Dust cover for the middle of a rover's hub. It hides an axle nut on some hubs and a plain core on others, and comes off for service.

All depths are from the hub's outer face:
- The seat starts with a recess 28.4 mm across and 1.6 mm deep, then a 25 mm bore. From 7.3 to 10.5 mm deep the bore widens to a groove 26.4 mm across.
- An 8 mm axle end reaches to 2.5 mm below the face. On the other hubs a fixed core, 21.2 mm across, reaches to 1.6 mm below it.
- A notch 5 mm wide and 3 mm deep beside the seat takes a 4 mm screwdriver.
- Goes in by hand, without tools or screws, flush with the face, and stays in when the rover bounces.
- Desert sun and dust. It should be easy to see from a distance.
- Twenty a year.

A snap fit needs a tough plastic. PA12 bends well, prints from powder without a mould, and takes an orange dye that shows up on sand.

The cap is a disc 28 mm across and 1.6 mm thick, so it fills the recess flush and clears the axle end by 0.9 mm. A skirt with a 1 mm wall goes down the bore with 0.2 mm of play all round, and leaves 22.6 mm inside for the core.

Eight slits, 5 mm wide, cut the skirt into eight arms. Each carries a barb that stands 0.5 mm beyond the bore and springs into the groove. An arm is 6.4 mm long from disc to barb, so the strain at its root on the way in is about 1.5 × 1 × 0.5 / 6.4² = 1.8 per cent, which PA12 takes.

The barbs' backs slope at 45°, so a screwdriver in the notch can lever the cap out without breaking them.

CAD program (build123d, mm):

```python
"""Centre cap. The backs of its barbs slope at 45 degrees, so that a screwdriver in the notch of its seat levers it out."""

from build123d import *

CAP_D, CAP_T = 28, 1.6
CAP_SEAT_D, CAP_PLAY, CAP_WALL, CAP_H = 25, 0.2, 1, 10  # skirt
CAP_BARB, CAP_BARB_L, CAP_SLIT, CAP_ARMS = 0.5, 2, 5, 8


def turned(*outline):
    """The solid that an outline of (radius, z) sweeps about z."""
    with BuildPart() as part:
        with BuildSketch(Plane.XZ):
            with BuildLine():
                Polyline(*outline, close=True)
            make_face()
        revolve(axis=Axis.Z)
    return part.part


skirt, barb, catch = CAP_SEAT_D / 2 - CAP_PLAY, CAP_SEAT_D / 2 + CAP_BARB, CAP_BARB_L - CAP_H
with BuildPart() as cap:
    add(turned((0, 0), (CAP_D / 2, 0), (CAP_D / 2, -CAP_T), (skirt, -CAP_T), (skirt, catch + barb - skirt), (barb, catch), (barb, catch - 0.4),
               (skirt - CAP_PLAY, -CAP_H), (skirt - CAP_WALL, -CAP_H), (skirt - CAP_WALL, -CAP_T), (0, -CAP_T)))
    chamfer(cap.edges().group_by(Axis.Z)[-1], 0.4)
    with BuildSketch(Plane.XY.offset(-CAP_T)):  # slits leave springy arms
        with PolarLocations(skirt, CAP_ARMS):
            Rectangle(4 * CAP_WALL, CAP_SLIT)
    extrude(amount=-CAP_H, mode=Mode.SUBTRACT)

result = cap.part
```
